A tension spring helps a robot's vertical slide carry its weight. Design the post on the slide that the spring's lower hook hangs on.

The post stands square on the slide's front face, z = 0, and screws into an M6 thread through the 10 mm plate. Another part lies flat against the plate's back, so nothing may come out there. The spring runs parallel to the face with its axis at z = 11. It is 18 mm outside, of 1.4 mm wire, and its hook has the same diameter as the coils. A cover's wall stands at z = 23.5.

The spring pulls 7 to 34 N, sideways to the post, and changes with every stroke. The hook mustn't wander or jump off. There's no room for a spanner beside the spring's place. We build 300 robots a year, with one such post each.

It is a small round part with a thread, so I turn it from 303 stainless bar, which cuts well and needs no coating where the hook rubs.

A 10 mm body seats on the slide's face. At z = 10 to 12 a neck of 4 mm holds the hook on the spring's axis; it is 2 mm wide for the 1.4 mm wire. The 10 mm head beyond it stops the hook from slipping off, yet passes through the hook's 15 mm opening. The post ends at z = 15, well short of the wall.

The thread reaches 9.5 mm into the 10 mm plate, so it can't push against the part behind. A 4.5 mm relief under the body lets it seat fully. That is the weakest place, and its far end lies 13 mm from the hook: 34 N × 13 mm / 8.9 mm³ = 50 MPa, low for a load that changes with every stroke.

A 3 mm cross hole takes a tommy bar from the side in place of a spanner.

CAD program (OpenSCAD, mm):

```openscad
// Lower spring post.

$fn = 96;
eps = 0.01;

slide_ys = [-60, -50];
spring_y = -71;
post_d = 10;
post_neck = 4;
post_groove = 2;
post_size = 6;
post_thread = 9.5;
post_relief = 2;
post_relief_d = 4.5;
post_bar_d = 3;
post_length = slide_ys[0] - spring_y;

// A body of revolution about z through these [diameter, z].
module turned(profile) {
    rotate_extrude()
        polygon([for (p = profile) [p[0] / 2, p[1]]]);
}

// Screws in at z = 0; the spring's hook lies in the neck at that length.
module spring_post(length) {
    a = length - post_groove / 2;
    b = length + post_groove / 2;
    difference() {
        turned([
            [0, -post_thread],
            [post_size - 1.4, -post_thread],
            [post_size, 0.7 - post_thread],
            [post_size, -post_relief],
            [post_relief_d, -post_relief],
            [post_relief_d, 0],
            [post_d, 0],
            [post_d, a],
            [post_neck, a],
            [post_neck, b],
            [post_d, b],
            [post_d, b + 2.5],
            [post_d - 1, b + 3],
            [0, b + 3]
        ]);
        // for a tommy bar
        translate([0, 0, post_d / 2])
            rotate([0, 90, 0])
                cylinder(d = post_bar_d, h = post_d + 2 * eps, center = true);
    }
}

spring_post(post_length);
```
